This part joins the tops of four lift rods in a robotic mower and carries the small gear motor that sets the cutting height. Positions are from the blade axis, y to the rear; the rod tops are z = 0.

- Rods: 12 mm thick, with M5 threads in their ends, at (±50, 0) and (±42, 58).
- The gear motor stands on top. Its shaft and a 12 mm collar are at (0, 52), and its M3 threads at (±13.4, 52.75) and (0, 29.5).
- A thrust ring, 18 mm outside, pushes up from below at (0, 52) with up to 270 N.
- At (−31, 31) a 7 mm post with a magnet rises to z = 1. A Hall switch must sit 2 mm above it, held by M3 screws at (−38, 25) and (−24, 25).
- A cable clip needs an M3 screw at (48, 20).
- The lid's walls are 63 mm to either side.
- One per mower, 2,500 a year; dry space.

Everything here bolts to one level, so a flat plate is enough. It is laser-cut from 6061-T6, and three M3 holes are tapped afterwards.

The thickness follows from the switch: its face must be 2 mm above a magnet at z = 1, so the plate is 3 mm. That also gives the M3 threads six turns.

The worst load is 270 N between the rear rods, 84 mm apart. The bending moment is 270 × 84 / 4 = 5,670 N·mm. If only 30 mm of the metal beside the shaft's hole carries it, the stress is about 126 MPa, roughly half the yield.

The motor's collar passes a 12.3 mm hole, and the thrust ring bears on the metal around it. A 10 mm hole lets the magnet's post rise with 1.5 mm to spare all round. The plate measures 118 × 79 mm and leaves 4 mm to the lid's wall on either side.

The part in CadQuery (millimetres):

```python
"""Lift bridge."""

import math
import cadquery as cq

SIDES = (-1, 1)
CLEAR3 = 3.4
CLEAR5 = 5.5


def pairs(points):
    return [(s * x, *rest) for x, *rest in points for s in SIDES]


def polar(r, count, start=0):
    return [(r * math.cos(a), r * math.sin(a)) for a in (math.radians(start + 360 * k / count) for k in range(count))]


SWITCH_PITCH = 14
SWITCH_OFFSET = 6
MAGNET_WAY = 10
ROD_X = 50
SCREW_Y = 52
RODS = pairs([(ROD_X, 0), (42, 58)])
BRIDGE_T = 3
HOME_AT = (-31, 31)
BRIDGE = (59, -11, 68, 10)
LIFT_MOTOR_OFF, LIFT_MOTOR_HOLES = 7, polar(15.5, 6, 30)
BRIDGE_SCREWS = [(x, y + SCREW_Y - LIFT_MOTOR_OFF) for x, y in LIFT_MOTOR_HOLES[::2]]
HOME_SCREWS = [(HOME_AT[0] + s * SWITCH_PITCH / 2, HOME_AT[1] - SWITCH_OFFSET) for s in SIDES]
PLUG_AT = (34, 20)
CLIP_REACH = 14
CLIP_SCREW = (PLUG_AT[0] + CLIP_REACH, PLUG_AT[1])
BRIDGE_HOLES, BRIDGE_THREADS = [(RODS, CLEAR5), ([(0, SCREW_Y)], 12.3), (BRIDGE_SCREWS, CLEAR3), ([HOME_AT], MAGNET_WAY)], [*HOME_SCREWS, CLIP_SCREW]
x, y0, y1, r = BRIDGE
t = BRIDGE_T
holes = [*BRIDGE_HOLES, (BRIDGE_THREADS, 3)]

piece = (
    cq.Workplane("XY", origin=(0, y0, 0))
    .box(2 * x, y1 - y0, t, centered=(True, False, False))
    .edges("|Z")
    .fillet(r)
)
for places, d in holes:
    piece = piece.faces(">Z").workplane(origin=(0, 0, 0)).pushPoints(places).hole(d)

result = piece
```
